People must be able to stop a robot by hitting its neck from either side, gloved or with an elbow. This part spreads that blow to a stop switch with a 30 mm mushroom, which needs about 25 N and moves 5 mm down; lifting the part must pull the switch out again.

Take the top of the released mushroom as datum. A steel yoke on a straight guide moves with it. The yoke's top lies 17 mm lower and has M4 threads at x ±31, on the switch's line. The neck's hood under it has 30 mm corner radii; it is 146 mm wide at 46 mm below the datum, and each side leans in 2° toward the roof. Its roof lies 11 mm below the datum at the switch and falls 5° toward the front. An opening in the roof gives access to the yoke: it is 80 mm wide and runs from 23 mm behind the switch's line to 17 mm in front of it. Nothing limits the space above. Indoor use; 1,000 a year.

A hand from either side should find it without looking, so the bar is a saddle over the whole neck: 157 mm wide, about 86 mm long and 57 mm high, in red ABS. A moulding gives the shell, bosses and ribs in one piece, with 2.5 mm walls.

Ribs 1.4 mm thick hang from the roof. One across and one lengthways cross over the mushroom and press it at its centre line. Two 13 mm bosses stand on the yoke at x ±31. Screws go down through 9 mm wells in the top, so the bar comes off without opening the neck. The same screws pull the yoke up when someone lifts the bar. The guide takes the tilt of a blow on one end, so the shell needs no guide faces.

The end walls are cut to the hood's arch with 6 mm of room above its roof, which leaves 1 mm when the switch is down.

The model, in CadQuery:

```python
"""Stop button bar.

z runs up from the floor and y toward the front; the top of the released mushroom, the brief's datum, lies at (0, 188, 1214).
"""

import math
import cadquery as cq

CLEAR = {3: 3.4, 4: 4.5, 5: 5.5, 6: 6.6}
THIN_WALL = 2.5
DRAFT = 1
WELL_D = 10
MAST_W = 150
HOOD_ROOF, HOOD_R = ((-10, 1221), (270, 1196)), 30
BUTTON_Y, BUTTON_TRAVEL, STOP_BAR_Z, STOP_BAR_Y = 188, 5, (1168, 1225), (150, 228)
MUSHROOM_TOP = 1214
YOKE_TOP = 1197
BAR_LEG_X = 31
BAR_LEGS = [(side * BAR_LEG_X, BUTTON_Y) for side in (1, -1)]


def tan(degrees):
    return math.tan(math.radians(degrees))


def arch(y, foot, shoulder, radius):
    """A symmetric arch across y, from the (x, z) of its right foot and of its rounded right shoulder."""
    (x0, z0), (x1, z1) = foot, shoulder
    lean = math.atan2(x0 - x1, z1 - z0)
    leg = radius * math.tan((math.pi / 2 - lean) / 2)
    x2, z2 = x1 + leg * math.sin(lean), z1 - leg * math.cos(lean)
    return (
        cq.Workplane("XZ", origin=(0, y, 0))
        .moveTo(-x0, z0)
        .lineTo(x0, z0)
        .lineTo(x2, z2)
        .tangentArcPoint((x1 - leg, z1), relative=False)
        .lineTo(leg - x1, z1)
        .tangentArcPoint((-x2, z2), relative=False)
        .close()
    )


def peg(x, y, z, diameter, length):
    """A round that rises from a point; it widens by the draft on its way."""
    return cq.Solid.makeCone(
        diameter / 2, diameter / 2 + length * tan(DRAFT), length, cq.Vector(x, y, z), cq.Vector(0, 0, 1)
    )


def rib(x, width, depth):
    """A rib above the mushroom; it widens toward the roof."""
    height = 1230 - MUSHROOM_TOP
    grow = 2 * height * tan(0.6)
    return (
        cq.Workplane("XY", origin=(x, BUTTON_Y, MUSHROOM_TOP))
        .rect(width, depth)
        .workplane(offset=height)
        .rect(width + grow, depth + grow)
        .loft(ruled=True)
    )


def stop_bar_body(inset=0.0):
    low, top = STOP_BAR_Z
    front = arch(140, (MAST_W / 2 + 4, low - 10), (MAST_W / 2 + 1.5, top), 36)
    side = (
        cq.Workplane("YZ", origin=(-100, 0, 0))
        .polyline([
            (STOP_BAR_Y[0] - 3, low - 20),
            (STOP_BAR_Y[1] + 9, low - 20),
            (STOP_BAR_Y[1] - 2, top + 10),
            (STOP_BAR_Y[0] + 2, top + 10),
        ])
        .close()
    )
    if inset:
        front, side = front.offset2D(-inset), side.offset2D(-inset)
    return (
        front.extrude(-100)
        .intersect(side.extrude(200))
        .edges()
        .filter(lambda e: e.BoundingBox().ylen < 20 and e.Center().z > low)
        .fillet(5 - inset)
    )


# the show side, with the screw wells
show = stop_bar_body()
for x, y in BAR_LEGS:
    show = show.cut(cq.Workplane(obj=peg(x, y, YOKE_TOP + THIN_WALL, WELL_D - 1, 30)))

# the hidden side, with the hood's clearance, the ribs and the legs
arches = [
    arch(y, (MAST_W / 2, STOP_BAR_Z[0] - 5), (MAST_W / 2 - 2, top + BUTTON_TRAVEL + 1), HOOD_R).val()
    for y, top in HOOD_ROOF
]
hidden = (
    cq.Workplane("XY", origin=(0, 190, STOP_BAR_Z[0]))
    .rect(180, 110)
    .extrude(1240 - STOP_BAR_Z[0])
    .cut(stop_bar_body(THIN_WALL))
    .cut(cq.Workplane(obj=cq.Solid.makeLoft(arches, True)))
    .union(rib(0, 170, 1.4))
)
for x in (-BAR_LEG_X, 0, BAR_LEG_X):
    hidden = hidden.union(rib(x, 1.4, 100))
for x, y in BAR_LEGS:
    hidden = hidden.union(cq.Workplane(obj=peg(x, y, YOKE_TOP, WELL_D + 3, 35)))
hidden = hidden.cut(
    cq.Workplane("XY", origin=(0, 0, YOKE_TOP - 1)).pushPoints(BAR_LEGS).circle(CLEAR[4] / 2).extrude(5)
)

result = show.intersect(hidden)
```
